The touchscreen on a delivery robot's mast needs a front frame that holds it and closes the housing behind.

The origin is the middle of the glass front. The glass is 272 x 184 x 2 mm with 8 mm corners and must sit flush. The screen's body behind it is 231 x 149 mm and ends 16 mm back, with M3 threads at (±108, ±50) to hold it by.

The housing's mouth is 286 x 198 mm outside, with 14 mm corners and 3 mm walls, and begins 6 mm back. From there the walls lean inward by 1° towards the back. Four M4 screws come from behind at (±129, ±85), where the housing offers seats 16 mm back. A fifth screw, M3, comes up through the underside, 113 mm to the left, seen from the front, and 27 mm back.

People push on the screen with up to 150 N. It is seen close up and painted to match. 120 a year.

At 120 a year a mould for a frame with a sideways tab is hard to pay for. The bezel is sintered in PA12 powder, then filled and painted.

The front is 286 x 198 x 6 mm, level with the housing, with its front edge rounded by 2 mm. A pocket 2 mm deep, with 0.4 mm of play all round, takes the glass. A push goes from the glass into a ledge about 20 mm wide at the ends and 17 mm along the sides.

Behind, a frame surrounds the screen's body to 14 mm back. Its end walls are 4 mm thick, so clamps screwed to the screen's M3 threads can pull against them. A register 3 mm tall enters the housing's mouth with 0.5 mm of play.

Four 10 mm bosses reach back to the housing's seats, with 5 mm holes for M4 inserts. A tab behind the lower edge holds the insert for the fifth screw.

The model, in build123d:

```python
"""Head bezel."""

import math
from build123d import *

HEAD_W = 286
HEAD_H = 198
HEAD_R = 14
HEAD_WALL = 3
HEAD_DRAFT = 1
SCREEN_PAD = (3, 2)
BEZEL_T, BEZEL_PLAY, GLASS_W, GLASS_H, GLASS_T = 6, 0.5, 272, 184, 2
SCREEN_W, SCREEN_H, SCREEN_D = 231, 149, 16
BEZEL_SCREWS = [(u, v) for u in (-129, 129) for v in (-85, 85)]
TAB_SCREW_AT = (-113, -27)
CUT = Mode.SUBTRACT


def block(x, y, z, r=0, plane=Plane.XY, mode=Mode.ADD):
    """A box between three pairs of limits in a plane's frame, its upright edges rounded by r."""
    with BuildSketch(plane.offset(min(z))) as outline:
        with Locations((sum(x) / 2, sum(y) / 2)):
            if r:
                RectangleRounded(abs(x[1] - x[0]), abs(y[1] - y[0]), r)
            else:
                Rectangle(abs(x[1] - x[0]), abs(y[1] - y[0]))
    extrude(outline.sketch, abs(z[1] - z[0]), dir=plane.z_dir, mode=mode)


def rounds(d, z, points=((0, 0),), plane=Plane.XY, mode=Mode.ADD):
    """Cylinders between two heights over a plane."""
    with BuildSketch(plane.offset(min(z))) as circles:
        with Locations(*points):
            Circle(d / 2)
    extrude(circles.sketch, abs(z[1] - z[0]), dir=plane.z_dir, mode=mode)


def holes(d, z, points=((0, 0),), plane=Plane.XY):
    rounds(d, z, points, plane, CUT)


def about(middle, size):
    return middle - size / 2, middle + size / 2


def span(size):
    return about(0, size)


LEAN = math.tan(math.radians(HEAD_DRAFT))
UNDER, OVER = (Plane((0, s * (HEAD_H / 2 + BEZEL_T * LEAN), 0), (-s, 0, 0), (0, s, -LEAN)) for s in (-1, 1))


def head_slab(inset, z, mode=Mode.ADD):
    block(span(HEAD_W - 2 * inset), span(HEAD_H - 2 * inset), z, HEAD_R - inset, mode=mode)


tab = (-HEAD_WALL - BEZEL_PLAY, -HEAD_WALL - 8)
with BuildPart() as bezel:
    head_slab(0, (-BEZEL_T, 0))
    fillet(bezel.edges().group_by(Axis.Z)[-1], 2)
    head_slab(HEAD_WALL + BEZEL_PLAY, (-BEZEL_T - 3, -BEZEL_T))  # register
    head_slab(HEAD_WALL + BEZEL_PLAY + 2, (-BEZEL_T - 3, -BEZEL_T), CUT)
    block(span(SCREEN_W + 9), span(SCREEN_H + 6), (SCREEN_PAD[1] - SCREEN_D, -BEZEL_T), 3)
    rounds(10, (-SCREEN_D, -BEZEL_T), BEZEL_SCREWS)
    block(about(TAB_SCREW_AT[0], 10), (TAB_SCREW_AT[1] - 5, 1 - BEZEL_T), tab, plane=UNDER)
    block(span(GLASS_W + 0.8), span(GLASS_H + 0.8), (-GLASS_T, 0), 8.4, mode=CUT)
    block(span(SCREEN_W + 1), span(SCREEN_H + 1), (-SCREEN_D, 0), 1, mode=CUT)
    holes(5, (-SCREEN_D, 9 - SCREEN_D), BEZEL_SCREWS)
    holes(4, tab, [TAB_SCREW_AT], UNDER)

result = bezel.part
```
